A drone's landing hoop, a 50 mm tube, is held under the body between two clamp halves, and this is the lower one. From the tube's axis, two M6 bolts pass upward at 33 mm to each side into the upper half, which ends 0.5 mm above the axis. A level landing presses the tube into the upper half. But if one skid lands first, with 3.1 kN on a leg 532 mm outside the near clamp, the tube levers down on the far clamp, 256 mm from the near one, with 6.4 kN. An accessory post, 14 mm across with a 12 mm long M6 stud, screws in from below, 12 mm to one side of the axis; 200 are needed a year, for outdoor use.

The 6.4 kN sets the section. Spread over the bore's width, it bends the 13 mm of metal under the tube with 3.2 kN a bolt x 20.5 mm = 66 N m, or about 150 MPa, against a yield of 240. The cap is profiled from 6061 plate, faced to 16 mm thick, and anodised; that is 1 mm wider than the post on each side.

The bore is 50.1 mm. The cap stops 0.5 mm short of the tube's axis, which leaves a 1 mm gap between the halves, so the bolts grip the tube before the halves meet. Ears 80 mm wide overall leave 4.6 mm between bore and bolt holes.

Below the tube a 48 mm wide belly reaches 38 mm from the axis. At the post it gives 16 mm of metal, so the 12 mm stud can't touch the tube. The belly's lower corners have 5 mm radii, which leaves a flat for the post's whole shoulder.

The model, in FreeCAD:

```python
"""Hoop cap. The tube's axis is z and y points up, so that LEFT is upward here and RIGHT downward."""

import FreeCAD as App
import Part
from FreeCAD import Vector

CLEAR = {2.5: 2.9, 3: 3.4, 4: 4.5, 5: 5.5, 6: 6.6, 8: 9}
CLAMP_W = 80
CLAMP_T = 16
CLAMP_BORE = 50.1
CLAMP_BOLTS = 66
CLAMP_GAP = 1
CLAMP_EAR, CLAMP_BELLY, CLAMP_DROP, CLAMP_RADII = 28, 48, 38, (3.5, 10)
PYLON_X = 12
LEFT = Vector(0, 1, 0)
RIGHT = Vector(0, -1, 0)


def drill(shape, table):
    """Cuts a table of holes."""
    return shape.cut([Part.makeCylinder(d / 2, depth, at, along) for at, along, d, depth in table])


# at, along, d, depth
HOOP_CAP_HOLES = [
    (Vector(-CLAMP_BOLTS / 2, 0, 0), RIGHT, CLEAR[6], CLAMP_EAR),
    (Vector(CLAMP_BOLTS / 2, 0, 0), RIGHT, CLEAR[6], CLAMP_EAR),
    (Vector(PYLON_X, -CLAMP_DROP, 0), LEFT, 6, 19),  # tapped (through)
]


def hoop_cap_body():
    ears = Part.makeBox(CLAMP_W, CLAMP_EAR - CLAMP_GAP / 2, CLAMP_T, Vector(-CLAMP_W / 2, -CLAMP_EAR, -CLAMP_T / 2))
    belly = Part.makeBox(CLAMP_BELLY, CLAMP_DROP - CLAMP_GAP / 2, CLAMP_T, Vector(-CLAMP_BELLY / 2, -CLAMP_DROP, -CLAMP_T / 2))
    body = ears.fuse(belly).removeSplitter()

    def corners(y):
        """The upright edges at the belly's sides, at height y."""
        return [
            e for e in body.Edges
            if abs(abs(e.CenterOfMass.x) - CLAMP_BELLY / 2) + abs(e.CenterOfMass.y - y) + abs(e.CenterOfMass.z) < 0.01
        ]

    body = body.makeFillet(CLAMP_RADII[0], corners(-CLAMP_EAR))
    body = body.makeFillet(CLAMP_RADII[1] / 2, corners(-CLAMP_DROP))
    return body.cut(Part.makeCylinder(CLAMP_BORE / 2, CLAMP_T, Vector(0, 0, -CLAMP_T / 2)))


cap = drill(hoop_cap_body(), HOOP_CAP_HOLES)

result = cap
Part.show(result)
```
